A drone's motor mount grips the end of its arm tube between two halves. Design the lower half. Take the tube's axis as height zero, and the middle of the screw pattern as the lengthwise datum.

- The tube is 25 mm across, with a thin wall.
- The upper half ends 0.5 mm above the axis. The halves must pinch the tube before they meet.
- Four M3 x 16 screws come down from heads seated 7.5 mm above the axis. They stand 15.5 mm either side of it and 6.5 mm either side of the middle.
- The upper half starts 13.5 mm toward the frame. On the motor side the mount's wall stands at 14.5 mm.
- Rotor thrust of 55 N lifts the mount 58 mm beyond the clamp: 3.2 N m.
- It meets farm chemicals. We need 1,200 a year, and another 600 in red.

Thrust lifts the mount, which pulls this half up against the underside of the tube. The screws therefore need good threads here. I mill it from 6061, tap it and anodise it, which also gives the red ones.

The saddle has the tube's own 12.5 mm radius. Its flat faces stop 0.5 mm below the axis, so a 1 mm gap remains between the halves and the screws load the tube and not each other. The cap is 27.5 mm long, level with the upper half at one end and 0.5 mm clear of the mount's wall at the other.

It is 38 mm wide, which leaves 2 mm outside each thread. The screws reach 8.5 mm below the axis, so 8 mm of thread is engaged and no tip shows. From 8 mm below the axis the sides slope in to a 22 mm wide base, 1.5 mm thick under the tube, since metal there would only add weight.

The model, in build123d:

```python
"""Clamp cap. x runs along the tube toward the motor, with 0 at the motor's axis, so the middle of the screw pattern is at x = -58.5; z = 0 is the tube's axis."""

from build123d import *

TUBE_D = 25
MOUNT_H = 14
CLAMP_FROM = -72
BOX_FROM = -44
CLAMP_SLIT, CLAMP_SECTION = 1, [(19, 8), (11, MOUNT_H)]
CLAMP_SCREWS = [(x, y) for x in (-65, -52) for y in (-15.5, 15.5)]
CLAMP_CAP_L = BOX_FROM - CLAMP_FROM - 0.5
CUT = Mode.SUBTRACT


def clamp_section(side):
    """Half of the tube clamp, seen along the tube: the mount's (1) or the cap's (-1)."""
    half = [(CLAMP_SECTION[0][0], CLAMP_SLIT / 2), *CLAMP_SECTION]
    with BuildSketch() as section:
        Polygon(*[(y, side * z) for y, z in half + [(-y, z) for y, z in half[::-1]]][::side], align=None)
        Circle(TUBE_D / 2, mode=CUT)
    return section.sketch


with BuildPart() as cap:
    extrude(Plane.YZ.offset(CLAMP_FROM) * clamp_section(-1), CLAMP_CAP_L)
    with Locations(*CLAMP_SCREWS):
        Hole(3 / 2)

result = cap.part
```
